Two compound gears of a servo run on one standing pin, which is your part. Put zero at the underside of the lower brass bush.

The lower bush is 1.8 mm long with a 2 mm bore, and must hold the pin fast. The gears' bores are honed to 2 mm H6 and fill the height from 1.8 to 12.0. An upper bush, 2 mm bore, spans 12.2 to 14.0 in a blind seat; the cover that carries it is lowered over the pin and must come off again for service.

At stall two tooth loads push the same way: 205 N at 7.3 and 72 N at 10.8. The gears turn at up to 3,600 rpm in grease, and their play on the pin should stay within 0.02 mm. 30,000 a year.

Taken as point loads between the bush faces, the two forces bend the pin with about 584 N mm. On a 1.99 mm diameter that is some 755 MPa, too much for soft steel, so the pin is 100Cr6, hardened. The hardness also resists wear from the gears.

It is headed from wire, which suits a plain short pin at this volume, and then ground. The 1.99 mm body, ground to +0 −0.004, gives the gears 0.01 to 0.02 mm of play.

The lowest 1.65 mm is a foot of 2.01 mm, which presses into the lower bush. The body above it is smaller, so the upper bush slides on and off.

The pin is 13.7 mm long. It enters the upper bush by 1.5 mm and stops 0.3 mm short of the seat's end, so the cover never lands on it. Both ends are chamfered to find their bores.

The part in build123d (millimetres):

```python
"""Centre pin."""

from build123d import *

SLIP = 0.01
BREAK = 0.1  # edge break of turned pieces
BORE_D, BORE_LEAD = 2, 0.15  # bore of the pinions and bushes, reamed to H6, and the chamfer where the pin enters
PIN_D = BORE_D - SLIP
CENTRE_PIN_L = 13.7
PIN_CHAMFER = 0.3
PIN_FOOT_D = BORE_D + 0.01  # the centre pin's foot, pressed into the lower bush
BUSH_L = 1.8


def half_section(points):
    """The face that is revolved about z, from (radius, height) corners."""
    with BuildSketch(Plane.XZ, mode=Mode.PRIVATE) as section:
        with BuildLine():
            Polyline(points, close=True)
        make_face()
    return section.sketch


def tube_section(bore, outside, length, edge=BREAK):
    r, big = bore / 2, outside / 2
    return [(r, 0), (big - edge, 0), (big, edge), (big, length - edge), (big - edge, length), (r, length)]


def pin_section(length):
    return tube_section(0, PIN_D, length, PIN_CHAMFER)


def centre_pin_section():
    """A pin with a foot that fills the lower bush up to the chamfer of its bore."""
    foot_r, foot_l = PIN_FOOT_D / 2, BUSH_L - BORE_LEAD
    return [(0, 0), (foot_r - BREAK, 0), (foot_r, PIN_CHAMFER), (foot_r, foot_l), (PIN_D / 2, foot_l), *pin_section(CENTRE_PIN_L)[3:]]


with BuildPart() as pin:
    revolve(half_section(centre_pin_section()), Axis.Z)

result = pin.part
```
